- Holds a drone's removable left leg and joins it to two decks.
- Datum: body centreline, x outward, y aft, z up from the lower deck's top face. The upper deck's underside is at z = 30.
- Deck screws, M3, at y = -7 and 11: x = 34 in the lower deck, x = 44 in the upper.
- The lower deck is open outside x = 40.2, from y = -16.3 to 19.2.
- Leg: its spigot, 11 across and 21 long above a 15 mm shoulder, enters from below at (57.2, 0, -12.0), leaning 28 degrees inward as it rises. A 3 x 20 pin along y at (50.2, 1.2) in x and z keys it.
- Lock: plunger along y at x = 47.3, z = -9.9, with 9 mm collar, 4 mm stem and 6 mm spring. Its collar stops at y = -0.95, its spring sits at y = 7.5 and its button lands at y = 17.
- Covers leave y = -14.3 to 17.25 free.
- Load: 60 N upward at x = 184.
- Outdoors; 200 a year.

The leg pushes up far outside the body: 60 N at 150 mm from the foot screws is 9 N m. One deck alone would bend, so the bracket spans both and hands them a pair of opposite forces.

Its profile is a thick lower block round the spigot, a web 5 mm thick, and 7 mm flanges for the screws. The web is 31 mm long in y. If it took the whole moment, the stress would be 9,000 / (31 x 5² / 6) = 70 MPa, so 6061-T6 is enough.

One profile runs the full depth from y = -14 to 17, so it is milled from the side in one direction, with 3.5 mm radii in the main hollows. The leg's bore is then made on an angle plate set to 28 degrees. It is 21.5 mm deep, so the leg stops on its shoulder and not on its tip. Lock and key pin both lie along y, square to the milled faces.

The face below the foot flange is at x = 42.8, so the 2.5 mm radius between them starts at 40.3, just clear of the lower deck, which reaches 40.2. With the face at 42, the radius would ride on the deck's edge by 0.1 mm and the flange wouldn't seat flat. At 42.8 there is still 2.5 mm of wall to the leg's bore and 1.7 mm to the lock's.

The part in CadQuery (millimetres):

```python
"""Left leg bracket.

Here z is measured from the ground: the lower deck's top face, z = 0 in the brief, is at BAY_Z = 261.9.
"""

import math
import cadquery as cq

PRESS = 0.02  # interference of a press fit
DECK_T = 1.9
BAY_H = 30
TOWER_H = 41.5
BELLY_Z = 260  # underside of the lower deck; MAIN_Z is that of the upper one
MAIN_Z = BELLY_Z + DECK_T + BAY_H
BAY_Z = BELLY_Z + DECK_T
BLOCK_TOP = 11.5
FRONT_FOOT = BLOCK_TOP - TOWER_H
ROOT_R = 1.7
SOCKET_AF = 20.5
SECTOR_T = 3.5
SLOT_ROOF = -SOCKET_AF / 2 + SECTOR_T + 0.3
COLLAR_D = 9
STEM_D = 4
SPRING_SEAT = 2
SPRING_BORE = 6.5
SKID_X, SPLAY = 184, 28
FOOT_D = 23
FERRULE_Z = 252
FERRULE_L = 18
SPIGOT_D = 11
SPIGOT_L = 21
KEY_D = 3
KEY_Z = 15
KEY_L, KEY_SINK = 20, 3.5
CATCH_X, CATCH_Z = -7.8, 6.5  # the lock's axis, from the leg's shoulder
CATCH_Y = 5.5
BRACKET_FRONT, BRACKET_BACK = -14, CATCH_Y + BLOCK_TOP
BRACKET_OUT, BRACKET_WEB, BRACKET_IN, BRACKET_FOOT, BRACKET_FLANGE = 53, 5, 40.5, 30, 7
BRACKET_LIP, BRACKET_HEEL = 8, -11
BRACKET_SCREWS_Y, BRACKET_TOP_X, BRACKET_FOOT_X = (-7, 11), 44, 34


def at_corners(body, *points):
    """The body's edges along y that stand on the profile's corners (x, z)."""
    middle = (BRACKET_FRONT + BRACKET_BACK) / 2
    return body.newObject([body.edges(cq.selectors.NearestToPointSelector((x, middle, z))).val() for x, z in points])


def lock_bore():
    """The room for a lock's plunger and spring, along y; the button lands on y = BLOCK_TOP."""
    return (
        cq.Workplane("XY")
        .polyline([(0, FRONT_FOOT), (COLLAR_D / 2, FRONT_FOOT), (COLLAR_D / 2, SLOT_ROOF), (STEM_D / 2, SLOT_ROOF), (STEM_D / 2, SPRING_SEAT),
                   (SPRING_BORE / 2, SPRING_SEAT), (SPRING_BORE / 2, BLOCK_TOP), (0, BLOCK_TOP)])
        .close()
        .revolve(360, (0, 0, 0), (0, 1, 0))
    )


def on_strut(x, z):
    """A point across and up the left strut, as (x, z) on the aircraft."""
    c, s = math.cos(math.radians(SPLAY)), math.sin(math.radians(SPLAY))
    return SKID_X + x * c - z * s, FOOT_D / 2 + x * s + z * c


SHOULDER_Z = FERRULE_Z + FERRULE_L
CATCH, KEY = on_strut(CATCH_X, SHOULDER_Z + CATCH_Z), on_strut(0, SHOULDER_Z + KEY_Z)


def bracket_body():
    """The leg bracket before drilling; it spans from the lower deck to the upper deck."""
    lip, heel = on_strut(BRACKET_LIP, SHOULDER_Z), on_strut(BRACKET_HEEL, SHOULDER_Z)
    knee = lip[1] + (lip[0] - BRACKET_OUT) / math.tan(math.radians(SPLAY))
    web, under, foot = BRACKET_OUT - BRACKET_WEB, MAIN_Z - BRACKET_FLANGE, BAY_Z + BRACKET_FLANGE
    step = BRACKET_IN + 2.3  # the face below the foot flange; the radius between them clears the lower deck's edge
    hollows = [(web, under), (web, knee - 3), (BRACKET_IN, foot), (BRACKET_OUT, knee)]
    body = (
        cq.Workplane("XZ", origin=(0, BRACKET_BACK, 0))
        .polyline([heel, lip, (BRACKET_OUT, knee), (BRACKET_OUT, MAIN_Z), (BRACKET_IN, MAIN_Z), (BRACKET_IN, under), *hollows[:3], (BRACKET_FOOT, foot),
                   (BRACKET_FOOT, BAY_Z), (step, BAY_Z), (step, BELLY_Z - 4), (BRACKET_IN, BELLY_Z - 6), (BRACKET_IN, heel[1] + 3),
                   (BRACKET_IN + 3, heel[1])])
        .close()
        .extrude(BRACKET_BACK - BRACKET_FRONT)
    )
    body = at_corners(body, *hollows).fillet(3.5)
    return at_corners(body, (step, BAY_Z), (step, BELLY_Z - 4)).fillet(ROOT_R + 0.8)


bracket = bracket_body()

x, z = on_strut(0, SHOULDER_Z)
down_strut = (math.sin(math.radians(SPLAY)), 0, -math.cos(math.radians(SPLAY)))
shoulder = cq.Workplane(cq.Plane(origin=(x, 0, z), xDir=(0, 1, 0), normal=down_strut))
bracket = bracket.copyWorkplane(shoulder).cskHole(SPIGOT_D, SPIGOT_D + 1, 90, SPIGOT_L + 0.5)

bracket = bracket.cut(lock_bore().translate((CATCH[0], CATCH_Y, CATCH[1])))

key_face = cq.Workplane("XZ", origin=(KEY[0], BRACKET_FRONT, KEY[1]))
for d, depth in (
    (KEY_D + 0.8, KEY_SINK),
    (KEY_D - PRESS, KEY_L / 2 - BRACKET_FRONT),
    (KEY_D - 0.2, KEY_L / 2 - BRACKET_FRONT + 0.6),
):
    bracket = bracket.copyWorkplane(key_face).hole(d, depth)

for x, z in ((BRACKET_TOP_X, MAIN_Z), (BRACKET_FOOT_X, BAY_Z + BRACKET_FLANGE)):
    flange = cq.Workplane("XY", origin=(x, 0, z))
    bracket = bracket.copyWorkplane(flange).pushPoints([(0, y) for y in BRACKET_SCREWS_Y]).hole(3, BRACKET_FLANGE + 0.5)

result = bracket
```
